- Timing pulley for a 1:1 belt stage in a robot's elbow drive. The same part should suit both shafts.
- Belt: HTD 5M, 12 mm wide, 465 mm long; shaft centres about 172.5 mm apart.
- Both shafts: Ø14 with a 5 mm key standing 2 mm above the shaft.
- Belt's middle: 12.5 mm from the end of the reducer's shaft, and 7.5 mm from the end of the motor's shaft, which is 30 mm long.
- The reducer's case ends 21 mm from its shaft's end.
- Peak torque 2.75 Nm, both directions, up to about 4,700 rpm.
- Must not creep along the shaft, nor let the belt run off.
- Clean, dry space. Two per robot: 2,400 a year.

The belt length and centre distance leave 465 − 2 × 172.5 = 120 mm for the pulleys, which is 24 teeth of 5 mm each. I turn the blank from 6061 bar, mill the grooves and anodise it.

It has one flange. Turned round on the second shaft, the same part puts its flange on the other side of the belt, so the pair guides it both ways. On the reducer's shaft the flange is at the shaft's end and the open end faces the case, so the slack belt is looped over that flange first; it then slips onto the motor's pulley from the open end.

The flange is 6 mm thick because it also holds the M4 set screw, opposite the key. With 12 mm of belt and 1 mm of room the pulley is 19 mm wide. On the reducer's shaft it ends flush and stays 2 mm off the case.

The key carries 2.75 / 0.007 = 393 N. Over 18 × 2 mm that is 11 MPa, low for this alloy. Nearly 7 mm of metal remains between keyway and tooth root.

The part in build123d (millimetres):

```python
"""Elbow pulley."""

import math
from typing import NamedTuple
from build123d import *

CENTRE = ((0, 0),)
CLEAR = {3: 3.4, 4: 4.5, 5: 5.5, 6: 6.6, 8: 9, 10: 11}


class Motor(NamedTuple):
    """AC servo motor: flange face on z = 0, shaft toward +z."""
    frame: int
    pilot: int
    circle: int
    screw: int
    screws: int
    flange: int
    shaft: int
    shaft_length: int
    stator: int
    brake: int
    encoder: int
    encoder_d: int
    sockets: tuple  # (plug, mouth, way out, row of pins)


class Reducer(NamedTuple):
    """Housed strain-wave unit: output face on z = 0, input toward +z."""
    size: int  # pitch diameter of the gear, in tenths of an inch
    output: int
    proud: float
    race: int  # pitch diameter of the crossed rollers
    body: int
    flange: int
    flange_z: tuple
    length: float
    pilot: tuple  # diameter, height
    case_ring: tuple  # count, circle, screw
    output_ring: tuple
    thread: int
    shaft: int
    bore: int
    shaft_end: float
    recess: tuple  # diameter and depth, in the output face
    ratio: int
    dowel: tuple = ()  # in the output face: diameter, length, radius, and the length of its head
    input_ring: tuple = ()  # in the end of a hollow shaft
    spigot: int = 0  # the case is turned down to this at both ends, beyond its gear


class Pulley(NamedTuple):
    """HTD pulley with one flange, on z = 0. It is keyed to a solid shaft, or bolted to the end of a hollow one."""
    teeth: int
    pitch: int
    bore: int
    screw: tuple = ()  # size and length of the set screw, in the flange, that keeps a keyed pulley from sliding
    hollow: Reducer = None


MOTOR_400 = Motor(60, 50, 70, 4, 4, 6, 14, 30, 65, 27, 18, 50, (("Micro-Fit 2x3", (11, 0, -112), (0, 0, -1), (0, 1, 0)), ("JST PH 7", (-11, 0, -112), (0, 0, -1), (0, 1, 0))))
KEYS = {8: (3, 1.2), 14: (5, 2), 19: (6, 2.5)}  # DIN 6885: width, and height above the shaft
BELTS = {5: (12, 0.57, 1.7), 3: (6, 0.38, 1.2)}  # pitch: width, pitch line, back
GROOVES, GROOVE_FLANK = {5: (2.16, 1.6, 0.48), 3: (1.28, 0.91, 0.3)}, 7  # HTD 5M and 3M: depth, root radius and tip radius; flank angle
PULLEY_FLANGE, PULLEY_RIM, PULLEY_WEB, PULLEY_STOCK, BELT_ROOM = 1.6, 2, 5, 0.2, 1
ELBOW_PULLEY = Pulley(24, 5, MOTOR_400.shaft, (4, 6))
WAYS = {"X": Vector(1, 0, 0), "Y": Vector(0, 1, 0), "Z": Vector(0, 0, 1)}
CUT = Mode.SUBTRACT


def point(side, at, spot=(0, 0)):
    """A spot is (y, z) across X, (x, z) across Y and (x, y) across Z."""
    u, v = spot
    return Vector({"X": (at, u, v), "Y": (u, at, v), "Z": (u, v, at)}[side[-1]])


def polar(r, angle, about=(0, 0)):
    return about[0] + r * math.cos(math.radians(angle)), about[1] + r * math.sin(math.radians(angle))


def ring(count, circle, about=(0, 0), first=0.5):
    return tuple(polar(circle / 2, (k + first) * 360 / count, about) for k in range(count))


def outline(corners, inset=0):
    """The face inside straight lines that touch the round corners (u, v, radius), listed anticlockwise."""
    rounds = [(Vector(u, v), r - inset) for u, v, r in corners]
    pairs = list(zip(rounds, rounds[1:] + rounds[:1]))
    normals = [math.atan2((b - a).Y, (b - a).X) - math.acos((ra - rb) / (b - a).length) for (a, ra), (b, rb) in pairs]

    def on(corner, angle):
        return corner[0] + Vector(math.cos(angle), math.sin(angle)) * corner[1]

    edges = []
    for k, (corner, following) in enumerate(pairs):
        hand = math.copysign(1, corner[1])
        turn = hand * (hand * (normals[k] - normals[k - 1]) % math.tau)
        edges.append(Edge.make_three_point_arc(*(on(corner, normals[k - 1] + turn * f) for f in (0, 0.5, 1))))
        edges.append(Edge.make_line(on(corner, normals[k]), on(following, normals[k])))
    face = Face(Wire(edges))
    return face if face.normal_at().Z > 0 else -face


def boss(axis, start, end, d, spots=CENTRE, mode=Mode.ADD, taper=0):
    """Round bosses, or round holes; d holds at the start."""
    length, along = abs(end - start), WAYS[axis] * (end - start)
    planes = [Plane(point(axis, start, spot), z_dir=along) for spot in spots]
    top = d / 2 - length * math.tan(math.radians(taper))
    add([Solid.make_cone(d / 2, top, length, p) if taper else Solid.make_cylinder(d / 2, length, p) for p in planes], mode=mode)


def block(x, y, z, mode=Mode.ADD):
    add(Solid.make_box(*(abs(b - a) for a, b in (x, y, z)), Plane((min(x), min(y), min(z)))), mode=mode)


def contour(points):
    """A turned section (r, z); a third number chamfers that corner."""
    out = []
    for before, here, after in zip(points[-1:] + points[:-1], points, points[1:] + points[:1]):
        corner = Vector(*here[:2])
        ends = [corner + (Vector(*other[:2]) - corner).normalized() * here[2] for other in (before, after)] if len(here) > 2 else [corner]
        out += [(round(p.X, 3), round(p.Y, 3)) for p in ends]
    return [p for p, q in zip(out, out[1:] + out[:1]) if p != q]


def turned(points, mode=Mode.ADD):
    revolve(Face(Wire.make_polygon([(r, 0, z) for r, z in contour(points)])), Axis.Z, mode=mode)


def pulley_radius(pulley):
    return round(pulley.teeth * pulley.pitch / math.tau - BELTS[pulley.pitch][1], 2)


def pulley_flange(pulley):
    return pulley.screw[0] + 2 if pulley.screw else PULLEY_FLANGE


def pulley_width(pulley):
    return pulley_flange(pulley) + BELTS[pulley.pitch][0] + BELT_ROOM


def pulley_section(pulley):
    """The blank, with stock over the teeth."""
    rim, r, flange, top = pulley_radius(pulley) + PULLEY_RIM, pulley_radius(pulley) + PULLEY_STOCK, pulley_flange(pulley), pulley_width(pulley)
    neck = (pulley.hollow or pulley).bore / 2
    web = [(neck, top - PULLEY_WEB), (pulley.bore / 2, top - PULLEY_WEB)] if pulley.hollow else []
    return [(pulley.bore / 2, 0, 0.3), (rim, 0), (rim, flange), (r, flange), (r, top), (neck, top, 0.3), *web]


def pulley_teeth(pulley):
    """Corners of the toothed outline: for each groove a round tip, the round root and the next tip."""
    r, (depth, root, tip) = pulley_radius(pulley), GROOVES[pulley.pitch]
    centre, flank = r - depth + root, math.radians(GROOVE_FLANK)
    half = GROOVE_FLANK + math.degrees(math.asin((root + tip - centre * math.sin(flank)) / (r - tip)))
    groove = (r - tip, -half, tip), (centre, 0, -root), (r - tip, half, tip)
    return tuple((*polar(reach, 360 * k / pulley.teeth + angle), radius) for k in range(pulley.teeth) for reach, angle, radius in groove)


def input_spots(unit):
    return ring(*unit.input_ring[:2])


def keyway_reach(shaft):
    return shaft / 2 + KEYS[shaft][1] + 0.2


pulley = ELBOW_PULLEY

rim, flange = pulley_radius(pulley) + PULLEY_RIM, pulley_flange(pulley)
with BuildPart() as wheel:
    turned(pulley_section(pulley))
    with BuildSketch(Plane.XY.offset(flange)):
        Circle(rim)
        add(outline(pulley_teeth(pulley)), mode=CUT)
    extrude(amount=pulley_width(pulley), mode=CUT)
    if pulley.hollow:
        boss("Z", pulley_width(pulley) - PULLEY_WEB, pulley_width(pulley), CLEAR[pulley.hollow.input_ring[2]], input_spots(pulley.hollow), CUT)
    else:
        half = KEYS[pulley.bore][0] / 2
        block((0, keyway_reach(pulley.bore)), (-half, half), (0, pulley_width(pulley)), CUT)
        boss("X", 0, -rim - 1, pulley.screw[0], [(0, flange / 2)], CUT)

result = wheel.part
```
